Inside the robot's head, a Ø17 shaft carries a mitre gear and, beyond it, a 17 × 35 × 10 sealed bearing. Something has to keep the two apart.

Starting from the gear's hub face (Ø34), the bearing's inner ring begins at 35 mm. That ring is 22.8 mm across at its face; the seal beside it mustn't be touched. The shaft turns at up to 3,750 rpm in grease, and the gear pushes toward the bearing with about 100 N at peak. The piece slides on by hand, before the bearing is pressed home against it. The gear's position sets its mesh, so the gap must not shrink in use. 300 a year.

The gear's thrust has to reach the inner ring and nothing else, so this is a plain bush, 35 mm long and Ø22 outside. That keeps it 0.4 mm inside the ring's edge, clear of the seal.

I bore it to 17.2, so it slides over the ground shaft without marking it. The wall is then 2.4 mm, and 100 N on 148 mm² is under 1 MPa. What it must survive is the bearing being pressed on, without its ends bruising and letting the gear creep; C45 does that unhardened. It's drilled, bored and turned from bar. Edges are broken by 0.3 mm, which leaves most of the wall as bearing face.

The model, in FreeCAD:

```python
"""Shaft spacer."""

import FreeCAD as App
import Part
from FreeCAD import Vector

MITRE_MOUNT = 40
HEAD_NEAR = -92
LID_BOSS = 17
SHAFT_D = 17
SPACER_D = 22


def outline(points):
    corners = [Vector(x, 0, z) for x, z in points]
    return Part.Face(Part.makePolygon(corners + corners[:1]))


def bush(outside, inside, length, lead=0.5):
    r, b = outside / 2, inside / 2
    return [(b + lead, 0), (r - lead, 0), (r, lead), (r, length - lead), (r - lead, length), (b + lead, length), (b, length - lead), (b, lead)]


SPACER_FROM = HEAD_NEAR + LID_BOSS


def spacer_profile():
    return bush(SPACER_D, SHAFT_D + 0.2, -MITRE_MOUNT - SPACER_FROM, 0.3)


profile = spacer_profile()

result = outline(profile).revolve(Vector(0, 0, 0), Vector(0, 0, 1), 360)
Part.show(result)
```
